On top of a robot's sensor mast, this part joins the tube to everything mounted there: about 3 kg, shaken as the robot crosses dock plates.

Positions are in mm from the mast's axis, right and forward.
- Mast: steel tube 50 × 3. It has holes for M5 screws in front and behind, 15 below its rim.
- Above: a lidar with M5 threads at (±40, ±40). Sheet 5 thick lies between. Its screws come from below.
- Below: a camera with M4 screws at (58, ±22), and a beacon with M4 screws at (−54, ±32).
- The lidar's cable and its plug come up through the tube; allow 30.
- A second camera's lead passes at (0, 67) through a 9 hole.
- Outdoors at the dock. 60 a year.

The part needs a flat table square to the tube. Turning flange and spigot from one bar of 6061 gives that without a weld to distort it.

The spigot is 43.7 mm across in the tube's 44 mm bore and 30 mm long, so the two cross screws sit at half its depth. The 30 mm cable bore leaves a wall of 6.85 mm, which gives an M5 thread about eight turns.

The flange is 150 mm across. The outermost opening, the 9 mm hole at 67 mm, ends at a radius of 71.5 mm and keeps 3.5 mm of metal outside it. Ten millimetres of thickness give the M4 screws of camera and beacon a long thread in aluminium. The lidar's screws pass through plain 5.5 mm holes, since they thread into the lidar. All holes are drilled in a jig after turning, and the part is coated black.

The part in CadQuery (millimetres):

```python
"""Mast cap."""

import cadquery as cq

CLEAR = {3: 3.4, 4: 4.5, 5: 5.5, 6: 6.6, 8: 9, 10: 11, 12: 13.5, 16: 17.5, 20: 22}
LEAD_IN = 0.5
MAST_D = 50
MAST_WALL = 3
MAST_CAP_D, MAST_CAP_T, MAST_SPIGOT_L, MAST_BORE = 150, 10, 30, 30
LIDAR_HOLES = 80
BEACON_AT = (-54, 0)
BEACON_SCREW_PITCH = 64
STACK_LEAD_AT = (0, 67)
STACK_LEAD_D = 9

CAMERA_SCREWS = [(58, -22), (58, 22)]
BEACON_SCREWS = [(BEACON_AT[0], BEACON_AT[1] + side * BEACON_SCREW_PITCH / 2) for side in (1, -1)]


def make_mast_cap():
    spigot = MAST_D / 2 - MAST_WALL - 0.15
    plug = (
        cq.Workplane("XY")
        .circle(spigot)
        .extrude(-MAST_SPIGOT_L)
        .faces("<Z")
        .edges()
        .chamfer(LEAD_IN)
    )
    side_holes = (
        cq.Workplane("XZ", origin=(0, 0, -MAST_SPIGOT_L / 2))
        .circle(5 / 2)
        .extrude(spigot, both=True)
    )
    return (
        cq.Workplane("XY")
        .circle(MAST_CAP_D / 2)
        .extrude(MAST_CAP_T)
        .edges("%CIRCLE")
        .chamfer(LEAD_IN)
        .union(plug)
        .faces(">Z")
        .workplane(origin=(0, 0, 0))
        .hole(MAST_BORE)
        .edges(cq.selectors.RadiusNthSelector(0))
        .chamfer(LEAD_IN)
        .faces(">Z")
        .workplane(origin=(0, 0, 0))
        .rarray(LIDAR_HOLES, LIDAR_HOLES, 2, 2)
        .hole(CLEAR[5])
        .faces(">Z")
        .workplane(origin=(0, 0, 0))
        .pushPoints(CAMERA_SCREWS + BEACON_SCREWS)
        .hole(4)
        .faces(">Z")
        .workplane(origin=(0, 0, 0))
        .pushPoints([STACK_LEAD_AT])
        .hole(STACK_LEAD_D)
        .cut(side_holes)
    )


result = make_mast_cap()
```
